Seven times in each robot, 1,400 times a year, a cable bundle up to 20 mm thick has to be tied down so that the moving joints can't drag on its plugs. Each place offers a flat seat with two M4 threads, 12 mm apart, and the bundle's axis runs parallel to the line through the threads: at six places 32 mm above that seat, but in the forearm 30 mm below it, inside an opening whose edge lies 6 mm from the threads' line. An ordinary cable tie up to 5 mm wide must go round bundle and stand, the wires must not chafe, and some of the places are in solvent mist.

A small angle, laser-cut flat and folded once, does this. The foot is 20 mm long and takes two M4 screws. The leg is 36 mm high and 24 mm wide, and the bundle lies against its inner side, above the foot.

Near the top of the leg is a window 10 mm wide and 6 mm high. It leaves a bridge 8 mm deep, centred at 32 mm, exactly behind the bundle's axis. The tie goes through the window and over the bridge, so it can't slip up or down. With the thickest bundle, 16 mm remain between the wires and the screw heads.

Mild steel S235, 2 mm thick, is stiff enough at this size. The stands are tumbled so that no edge cuts a tie or a wire, and zinc keeps off rust. One pattern serves all seven places. In the forearm it is turned over: the foot's inner face lies on the seat and the leg hangs into the opening, which puts the bridge's middle 32 - 2 = 30 mm below the seat.

The part in build123d (millimetres):

```python
"""Tie stand."""

import math
from typing import NamedTuple
from build123d import *

CLEARANCE = {3: 3.4, 4: 4.5, 5: 5.5, 6: 6.6, 8: 9, 10: 11, 12: 13.5, 16: 18}
COUNTERBORE = {3: 6.5, 4: 8, 5: 10, 6: 11, 8: 15, 10: 18, 12: 20, 16: 32}
DRILL_POINT = 140
WAYS = {"+X": (1, 0, 0), "-X": (-1, 0, 0), "+Y": (0, 1, 0), "-Y": (0, -1, 0), "+Z": (0, 0, 1), "-Z": (0, 0, -1)}


def on(way, level, points=((0, 0),)):
    """Places on the face that looks that way, z out of the metal; points are given on the two other axes."""
    k = "XYZ".index(way[1])
    return [Plane((*p[:k], level, *p[k:]), (0, 1, 0) if k == 0 else (1, 0, 0), WAYS[way]).location for p in points]


class Holes(NamedTuple):
    places: list
    d: float
    depth: float  # of the full diameter
    drill: float
    drilled: float  # depth of the drill
    kind: str = "plain"
    pitch: float = 0
    sink: tuple = (0, 0)  # counterbore: diameter, depth
    through: bool = True
    point: float = DRILL_POINT

    @property
    def seats(self):
        return [p * Pos(0, 0, -self.sink[1]) for p in self.places]


def clear(places, m, depth, sunk=0):
    return Holes(places, CLEARANCE[m], depth, CLEARANCE[m], depth, sink=(COUNTERBORE[m], sunk))


TIE_STAND = dict(t=2, foot=20, leg=36, width=24)
TIE_STAND_SCREWS = [(-15, -6), (-15, 6)]
TIE_STAND_WINDOW = (25, 6, 10)


def broken(profile):
    """A profile's corners, with the chamfers that a third number above 0 asks for."""
    points = []
    for before, (r, z, *size), after in zip(profile[-1:] + profile[:-1], profile, profile[1:] + profile[:1]):
        if size and size[0] > 0:
            points += [(r + (p[0] - r) * size[0] / math.dist(p[:2], (r, z)), z + (p[1] - z) * size[0] / math.dist(p[:2], (r, z))) for p in (before, after)]
        else:
            points.append((r, z))
    return points


def outline(profile, plane=Plane.XY):
    """A sketch through corners (u, v); a third number is a chamfer there or, below 0, a radius."""
    with BuildSketch(plane, mode=Mode.PRIVATE) as sketch:
        with BuildLine():
            Polyline(*broken(profile), close=True)
        make_face()
        for u, v, *size in profile:
            if size and size[0] < 0:
                fillet(sketch.vertices().sort_by_distance((u, v, 0))[0], -size[0])
    return sketch.sketch


def turned(profile, plane=Plane.XY, mode=Mode.ADD):
    """Revolves a profile (r, z) about the plane's z."""
    revolve(outline(profile, Plane(plane.origin, plane.x_dir, -plane.y_dir)), Axis(plane.origin, plane.z_dir), mode=mode)


def drill(*patterns):
    cutters = []
    for h in patterns:
        point = 0 if h.through else h.drill / 2 / math.tan(math.radians(h.point / 2))
        mouth = [(h.sink[0] / 2, 0), (h.sink[0] / 2, -h.sink[1]), (h.d / 2, -h.sink[1])] if h.sink[1] else [(h.d / 2, 0)]
        core = [(h.drill / 2, -h.depth), (h.drill / 2, -h.drilled)] if h.drilled > h.depth else []
        with BuildPart(mode=Mode.PRIVATE) as cutter:
            turned([(0, 0), *mouth, (h.d / 2, -h.depth), *core, (0, -h.drilled - point)])
        cutters += [place * cutter.part.solid() for place in h.places]
    add(cutters, mode=Mode.SUBTRACT)


def angle(t, foot, leg, width, upstand=0):
    """A bent angle: the foot lies on z = 0 toward -x, the leg's outside on x = 0; an upstand at the foot's end makes it a Z."""
    toe = [(-foot, t, -2 * t), (-foot, -upstand), (t - foot, -upstand), (t - foot, 0, -t)] if upstand else [(-foot, t), (-foot, 0)]
    extrude(outline([(0, 0, -2 * t), (0, leg), (-t, leg), (-t, t, -t), *toe], Plane.XZ), width / 2, both=True)


z, length, width = TIE_STAND_WINDOW
with BuildPart() as part:
    angle(**TIE_STAND)
    with Locations((0, 0, z)):
        Box(10, width, length, mode=Mode.SUBTRACT)
    drill(clear(on("-Z", 0, TIE_STAND_SCREWS), 4, TIE_STAND["t"]))

result = part.part
```
